A hand-driven upright shaft ends at the top of a gear housing, high on a crystal furnace. Its end needs a cover against fingers and dust. Take the shaft's axis and the housing's flat top as datum.

- The shaft is 14 mm thick, ends 2 mm above the flat and turns by hand. Its 18 mm bush is flush with the flat.
- Two M4 threads, 10 mm deep, lie 26 mm in front of the axis and 26 mm behind it.
- Two walls, 18 mm high, rise from the flat: one 20 mm to the left of the axis, the other 33 mm in front. Their inner corner has a radius of 8.5 mm.
- The cover carries no load but handling. It stands in room air.
- Twenty are needed each year.

Two walls leave little room for the flange, so it is 38 x 64 mm: 1 mm clear of each. Its corners have a 10 mm radius, larger than the 8.5 mm in the housing's corner, so it does not ride up on that radius.

The cover is a closed cup, 36 mm across and 38 mm high, with a tapered top edge. Its 22 mm bore leaves 4 mm round the shaft and does not touch the bush. The bore is 30 mm deep, although the shaft needs only 2 mm; the cup's height is a free choice.

Two screws, 52 mm apart, hold the 4 mm flange. Their 7 mm heads stay 4.5 mm away from the cup, so a key reaches them.

Nothing loads the part, so aluminium is enough, and it turns quickly. The cup is turned from bar; the flange is then milled to shape and drilled.

CAD program (FreeCAD, mm):

```python
"""Shaft cap."""

import FreeCAD as App
import Part
from FreeCAD import Vector

CLEAR = {4: 4.5, 5: 5.5, 6: 6.6, 8: 9, 10: 11, 12: 13.5, 16: 17.5}
SHAFT_ROOM = 22
SHAFT_CAP_SCREWS, SHAFT_CAP_T = [(0, -26), (0, 26)], 4


def slab(size, height, r):
    """A box centred on the z axis, its upright edges rounded by r."""
    box = Part.makeBox(size[0], size[1], height, Vector(-size[0] / 2, -size[1] / 2, 0))
    upright = [e for e in box.Edges if e.BoundBox.ZLength > height / 2]
    return box.makeFillet(r, upright)


cap = slab((38, 64), SHAFT_CAP_T, 10)
cap = cap.multiFuse([
    Part.makeCylinder(18, 34),
    Part.makeCone(18, 14, 4, Vector(0, 0, 34)),
]).removeSplitter()
cap = cap.cut(Part.makeCylinder(SHAFT_ROOM / 2, 30))
for x, y in SHAFT_CAP_SCREWS:
    cap = cap.cut(Part.makeCylinder(CLEAR[4] / 2, SHAFT_CAP_T, Vector(x, y, 0)))

result = cap
Part.show(result)
```
